Wanted: the wheel-side half of a greased right-angle gearbox, 80,000 a year.

Datum is the output shaft's axis at the seam, x toward the motor, z outboard. The shaft is 5.4 mm, slightly drafted, and presses here with 15 N at 190 rpm. Its gear ends at z = 8, with a 9 mm recess down to z = 6.5. The wheel's hub starts at z = 10.2, and the wheel's rim, 48 mm inside, at z = 14.5.

A 2 mm pin at x = 11.4 ends at z = 9.6; steady it. The last gear on it ends at z = 8.

The inner half has 1.6 mm pegs, 2 mm long, at (-8.3, ±8.3) and (7.5, ±9.3), and takes two 2 x 14 mm screws at (22.3, ±5.4) whose 3.8 mm heads must not stand out. M3 screws pass at (19.5, ±8.75), heads bearing on z = 9.4.

The motor, 20.1 mm round and 15.1 mm across flats, starts at x = 25.5. A 6.15 mm nose, which stands 1.6 mm out of its front, centres it. A strap with a 6.1 mm window pulls at x = 31 with 7.5 N.

The shaft's bearing decides this half. A plain 1 mm wall would see 15/(5.4 x 1) = 2.8 MPa. So a 7.9 mm boss reaches into the gear's recess to z = 6.8 and stands 0.4 mm out of the face. Less its lead-in, that leaves about 2.75 mm of land and 1 MPa, with 0.4 mm still free before the wheel's hub. Greased ABS can carry that without a bush.

The pin ends beyond the face, so a 4 mm nub covers it. Its 2.05 mm socket steadies the pin and is 0.6 mm deeper than the pin's end, for length tolerance.

The part is moulded with straight pull. The cavity forms two counterbores, 4.1 mm wide and 2 mm deep, which sink the screw heads. Drafted sockets, 1.72 mm where the pegs end, locate the halves.

A flatted neck keeps the motor from turning. It carries the strap's hook, with a window below so that no slide is needed.

The part in CadQuery (millimetres):

```python
"""Outer housing. Faces the wheel. It takes the two screw heads, the pin's end in its locating nub, and the wheel's load in a boss that stands out on both sides."""

from math import radians, tan
import cadquery as cq

DRAFT, PIN_DRAFT = 1, 0.6
BOX_H, BOX_W, BOX_R, BOX_EDGE = 22.5, 18.8, 5, 0.5
BOX_NOSE, BOX_TAIL, NECK_END = -11.2, 25.5, 36.7
BOX_WALL, BOX_FLOOR = 1.2, 1
NECK_D, NECK_FLATS = 22.3, 17.3
CRADLE_PLAY, CRADLE_MOUTH, NOSE_PLAY = 0.2, 0.4, 0.1  # round the size 130 motor, which its nose centres
TAB_L, TAB_W, TAB_T, TAB_HOLE = 5, 5.4, 2.8, 2.8
MOUNT_X, MOUNT_SPAN, MOUNT_HOLE, MOUNT_BOSS = 19.5, 17.5, 3.1, 5.2  # TT gearmotor pattern, M3
TIE_X, TIE_SPAN, TIE_BOSS = 22.3, 10.8, 4.4
TIE_CLEAR = 2.2
TIE_SINK_D = 4.1
TIE_SINK = 2
PEGS = [(-8.3, 8.3), (7.5, 9.3)]
PEG_D = 1.6
PEG_L = 2
PEG_PLAY = 0.12
SOCKET_BOSS = 3.7
PEG_SOCKET = 7
RELIEF_X, RELIEF_SPAN, RELIEF_D, RELIEF_DEPTH = 23.2, 17.8, 1.7, 6.5
NUB_D, NUB_H = 4, 1.8
HOOK_TIP, HOOK_POST, HOOK_CREST, HOOK_END, HOOK_W, HOOK_T = 29.9, 31, 31.8, 34.5, 5.4, 1.2
PIN_X = 11.4
PIN_L = 18
PIN_FOOT = -8.4
PIN_BOSS = 4.4
PIN_SOCKET = 2.05
PIN_ROOM = 0.6
SHAFT_BOSS, SHAFT_COLLAR = 7.9, 0.4
RUNNING, LEAD_IN = 0.1, 0.3
HALF_W = BOX_W / 2
FLOOR_Z = HALF_W - BOX_FLOOR
OUTPUT_FACE = 2.6
OUTPUT_Z = 5.4
OUTPUT_WEB = 1.1
GREASE_FILM, END_PLAY = 0.05, 0.4  # between two hubs, and in a whole stack of gears
STACK_END, RECESS_Z = OUTPUT_Z + OUTPUT_FACE, OUTPUT_Z + OUTPUT_WEB
PAD_Z, BEARING_Z = (z + END_PLAY - 2 * GREASE_FILM for z in (STACK_END, RECESS_Z))
SHAFT_D = 5.4
SHAFT_L = 36.8
SHAFT_FLAT_L = 7.9
SHAFT_SHOULDER = SHAFT_L / 2 - SHAFT_FLAT_L
MOTOR_D = 20.1
MOTOR_FLATS = 15.1
CAN_EDGE = 0.8
NOSE_D = 6.15
STRAP_T = 1
STRAP_PLAY = 0.15
HOOK_Z = NECK_FLATS / 2 + STRAP_T + STRAP_PLAY
MOUNTS = [(MOUNT_X, side * MOUNT_SPAN / 2) for side in (-1, 1)]
TIES = [(TIE_X, side * TIE_SPAN / 2) for side in (-1, 1)]
PEG_PLACES = [(x, side * y) for x, y in PEGS for side in (-1, 1)]
CENTRE = [(0, 0)]


def lean(height, angle=DRAFT):
    """How far a drafted wall leans over its height."""
    return height * tan(radians(angle))


def shank_d(z):
    """The output shaft's diameter at z, inboard of its gear: it is drafted from the shoulder up to the gear. The outboard end mirrors this, so this half passes -z."""
    return SHAFT_D + 2 * lean(z + SHAFT_SHOULDER, PIN_DRAFT)


def cones(places, z, low_r, high_r, height):
    """A cone that stands at this z on each of the places."""
    cone = cq.Solid.makeCone(low_r, high_r, height, cq.Vector(0, 0, z))
    return cq.Workplane("XY").pushPoints(places).eachpoint(lambda place: cone.moved(place))


def core_pin(places, diameter, depth):
    """A drafted hole that runs up from z = 0 and has this diameter at its narrow end."""
    return cones(places, 0, diameter / 2 + lean(depth, PIN_DRAFT), diameter / 2, depth)


def box_outline(inset):
    return (
        cq.Sketch()
        .push([((BOX_NOSE + BOX_TAIL) / 2, 0)])
        .rect(BOX_TAIL - BOX_NOSE - 2 * inset, BOX_H - 2 * inset)
        .reset()
        .vertices("<X")
        .fillet(BOX_R - inset)
        .reset()
    )


def motor_cradle(end):
    """The room for one half of the motor, with a lead-in at its mouth; the can's rim seats on the bulkhead."""
    start, mouth = BOX_TAIL - lean(MOTOR_FLATS / 2 - CAN_EDGE), CRADLE_PLAY + 2 * CRADLE_MOUTH

    def profile(width, low):
        return [
            (start, low),
            (start, (width + CRADLE_PLAY) / 2),
            (NECK_END - 2 * CRADLE_MOUTH, (width + CRADLE_PLAY) / 2),
            (NECK_END + CRADLE_MOUTH / 2, (width + mouth) / 2),
            (end, (width + mouth) / 2),
            (end, low),
        ]

    flats = cq.Workplane("XZ").polyline(profile(MOTOR_FLATS, -BOX_H)).close().extrude(BOX_H, both=True)
    drafted = (
        cq.Workplane("XY")
        .moveTo((start + end) / 2, 0)
        .rect(end - start, 2 * BOX_H)
        .extrude(HALF_W, taper=DRAFT)
    )
    return (
        cq.Workplane("XY")
        .polyline(profile(MOTOR_D, 0))
        .close()
        .revolve(360, (0, 0, 0), (1, 0, 0))
        .intersect(flats)
        .intersect(drafted)
    )


def hook_window():
    """The way through the neck for the steel that forms the underside of the hook."""
    low_z, low_l = MOTOR_FLATS / 2 - 1, HOOK_POST - HOOK_TIP + 0.4
    return (
        cq.Workplane("XY")
        .workplane(offset=low_z)
        .moveTo(HOOK_POST + 0.05 - low_l / 2, 0)
        .rect(low_l, HOOK_W + 0.6)
        .workplane(offset=HOOK_Z - low_z)
        .moveTo((HOOK_TIP - 0.1 + HOOK_POST) / 2, 0)
        .rect(HOOK_POST - HOOK_TIP + 0.1, HOOK_W + 0.2)
        .loft(ruled=True)
    )


def housing_shell(peg_boss):
    """What both halves have in common, from the seam at z = 0 upward."""
    neck = (
        cq.Workplane("YZ", origin=(BOX_TAIL - BOX_WALL / 2, 0, 0))
        .circle(NECK_D / 2)
        .extrude(NECK_END - BOX_TAIL + BOX_WALL)
        .intersect(cq.Workplane("XY").rect(2 * NECK_END, 2 * BOX_H).extrude(NECK_FLATS / 2, taper=DRAFT))
    )

    tie_corners = (
        cq.Workplane("XY")
        .pushPoints([(x + TIE_BOSS, y + TIE_BOSS * y / abs(y)) for x, y in TIES])
        .rect(3 * TIE_BOSS, 3 * TIE_BOSS)
        .extrude(-1)
        .edges("|Z")
        .fillet(TIE_BOSS / 2)
    )
    room = (
        cq.Workplane("XY")
        .placeSketch(box_outline(BOX_WALL))
        .extrude(-1)
        .cut(cq.Workplane("XY").pushPoints(MOUNTS).circle(MOUNT_BOSS / 2).extrude(-1))
        .cut(tie_corners)
        .cut(cq.Workplane("XY").pushPoints(PEG_PLACES).circle(peg_boss / 2).extrude(-1))
    )
    hollow = (
        cq.Workplane("XY")
        .add(room.faces(">Z").wires().val())
        .toPending()
        .offset2D(-BOX_EDGE)
        .offset2D(BOX_EDGE)
        .extrude(FLOOR_Z, taper=DRAFT)
        .faces(">Z")
        .edges()
        .fillet(BOX_WALL / 4)
    )

    hook = (
        cq.Workplane("XZ")
        .polyline([
            (HOOK_POST, NECK_FLATS / 2 - 0.2),
            (HOOK_END, NECK_FLATS / 2 - 0.2),
            (HOOK_END, NECK_FLATS / 2 + 0.2),
            (HOOK_CREST, HOOK_Z + HOOK_T),
            (HOOK_TIP, HOOK_Z + HOOK_T),
            (HOOK_TIP, HOOK_Z),
            (HOOK_POST, HOOK_Z),
        ])
        .close()
        .extrude(HOOK_W / 2, both=True)
    )

    tab = (
        cq.Workplane("XY")
        .moveTo(BOX_NOSE - TAB_L / 2 + BOX_WALL / 2, 0)
        .rect(TAB_L + BOX_WALL, TAB_W)
        .extrude(TAB_T / 2)
        .edges("|Z")
        .fillet(BOX_EDGE)
        .cut(cq.Workplane("XY").moveTo(BOX_NOSE - TAB_L / 2, 0).circle(TAB_HOLE / 2).extrude(TAB_T))
    )

    nose_r = (NOSE_D + NOSE_PLAY) / 2
    nose_hole = (
        cq.Workplane("XY")
        .polyline([
            (BOX_TAIL, 0),
            (BOX_TAIL, nose_r + CRADLE_MOUTH),
            (BOX_TAIL - CRADLE_MOUTH, nose_r),
            (BOX_TAIL - 2 * BOX_WALL, nose_r),
            (BOX_TAIL - 2 * BOX_WALL, 0),
        ])
        .close()
        .revolve(360, (0, 0, 0), (1, 0, 0))
    )

    return (
        cq.Workplane("XY")
        .placeSketch(box_outline(0))
        .extrude(HALF_W, taper=DRAFT)
        .faces(">Z")
        .edges("not >X")
        .fillet(BOX_EDGE)
        .union(neck)
        .union(tab)
        .cut(hollow)
        .cut(motor_cradle(NECK_END + 1))
        .cut(nose_hole)
        .cut(hook_window())
        .union(hook)
    )


def mounting_cores():
    """The two mounting holes, and the blind reliefs that thin the corners behind them."""
    reliefs = [(RELIEF_X, RELIEF_SPAN / 2), (RELIEF_X, -RELIEF_SPAN / 2)]
    return core_pin(MOUNTS, MOUNT_HOLE, HALF_W).add(core_pin(reliefs, RELIEF_D, RELIEF_DEPTH))


def hanging_boss(places, diameter, end):
    """A drafted boss from the housing's floor down to z = end."""
    return cones(places, end, diameter / 2, diameter / 2 + lean(FLOOR_Z - end), FLOOR_Z - end)


def lead_in(places, diameter, z, size=LEAD_IN):
    """The chamfer at the mouth of a hole that starts at z and runs upward."""
    return cones(places, z, diameter / 2 + size, diameter / 2, size)


collar = HALF_W + SHAFT_COLLAR
half = (
    housing_shell(SOCKET_BOSS)
    .union(hanging_boss(CENTRE, SHAFT_BOSS, BEARING_Z))
    .union(cones(CENTRE, HALF_W, SHAFT_BOSS / 2 + SHAFT_COLLAR, SHAFT_BOSS / 2, SHAFT_COLLAR))
    .cut(core_pin(CENTRE, shank_d(-collar) + RUNNING, collar))
    .cut(lead_in(CENTRE, shank_d(-BEARING_Z), BEARING_Z))
)

pin = [(PIN_X, 0)]
nub = (
    cq.Workplane("XY", origin=(PIN_X, 0, HALF_W))
    .circle(NUB_D / 2)
    .extrude(NUB_H)
    .faces(">Z")
    .edges()
    .fillet(LEAD_IN)
)
half = (
    half.union(nub)
    .union(hanging_boss(pin, PIN_BOSS, PAD_Z))
    .cut(cq.Workplane("XY").pushPoints(pin).circle(PIN_SOCKET / 2).extrude(PIN_FOOT + PIN_L + PIN_ROOM))
    .cut(lead_in(pin, PIN_SOCKET, PAD_Z, LEAD_IN / 2))
)

half = (
    half.union(hanging_boss(TIES, TIE_SINK_D + 2 * BOX_FLOOR, HALF_W - TIE_SINK - BOX_WALL))
    .cut(core_pin(TIES, TIE_CLEAR, HALF_W - TIE_SINK))
    .cut(cq.Workplane("XY", origin=(0, 0, HALF_W)).pushPoints(TIES).circle(TIE_SINK_D / 2).extrude(-TIE_SINK))
    .cut(mounting_cores())
    .cut(core_pin(PEG_PLACES, PEG_D + PEG_PLAY - 2 * lean(PEG_SOCKET - PEG_L, PIN_DRAFT), PEG_SOCKET))
)

result = half
```
